Near the front of a small robot's steel frame, two side walls carry the deck and its mast. They need a cross member that keeps them square and props their top flanges. Datum: top of the steel shelf it stands on, midway between the walls.
- Wall inner faces at ±128.1 mm.
- Each wall's flange reaches 26 mm inward, with its underside 132.3 mm up and an inside bend radius of 1.9 mm. It can press down with 1,000 N when the load stands forward and someone pushes the mast.
- A flat layer of cables, 72 mm wide, crosses over the middle, down to 125 mm.
- Four more cables pass through lengthwise, between x = −10 and 80, 35 to 70 mm up.
- It joins a welded steel frame that is coated afterward. Indoor use.
- Quantity: 150 a year.

A flat sheet in its own plane is stiff enough to hold two walls square, so this is a laser-cut blank of 1.9 mm S235 with no bends, welded to shelf and walls.

Its top edge lies at 123.2 mm, about 2 mm under the cable layer. Only the two outer ears rise to the flanges. Each bears over 23 mm: 1,000 N on 23 × 1.9 = 44 mm² is 23 MPa. The ears' outer corners are cut by 3 mm to clear the flange's bend, and their inner ends slope down at 45°.

One window, 228 × 88 mm with 12 mm corners, lets the lengthwise cables through and takes out most of the weight. What remains is a frame about 17.5 mm high along top and bottom. The side strips are 14 mm wide, and the welds to the walls back them.

CAD program (build123d, mm):

```python
"""Bulkhead, drawn flat: y is the height above the floor, and the shelf's top, the brief's datum, lies at y = 100.76."""

from build123d import *

FRAME_T = 1.9
PLATE_T = 4.76
DECK_Z, DECK_H = 260, 25
WALL_X = 130
WALL_FLANGE = 28
BULKHEAD_TOP_Z = 224
BULKHEAD_WINDOW = (228, 88)
FRAME_TOP_Z = DECK_Z - DECK_H
CASTER_H = 96
FOOT_TOP_Z = CASTER_H + PLATE_T


def mirrored(half):
    """A whole outline from its half at +x."""
    return [*half, *((-x, y) for x, y in reversed(half) if x)]


def bulkhead_crown():
    """The top of a bulkhead at +x; its ear props the wall's flange."""
    x, z, tip = WALL_X - FRAME_T, FRAME_TOP_Z - FRAME_T, WALL_X - WALL_FLANGE
    return [(x, z - 3), (x - 3, z), (tip, z), (tip - z + BULKHEAD_TOP_Z, BULKHEAD_TOP_Z)]


with BuildPart() as bulkhead:
    with BuildSketch():
        Polygon(*mirrored([(WALL_X - FRAME_T, FOOT_TOP_Z), *bulkhead_crown()]), align=None)
        with Locations((0, (FOOT_TOP_Z + BULKHEAD_TOP_Z) / 2)):
            RectangleRounded(*BULKHEAD_WINDOW, 12, mode=Mode.SUBTRACT)
    extrude(amount=FRAME_T)

result = bulkhead.part
```
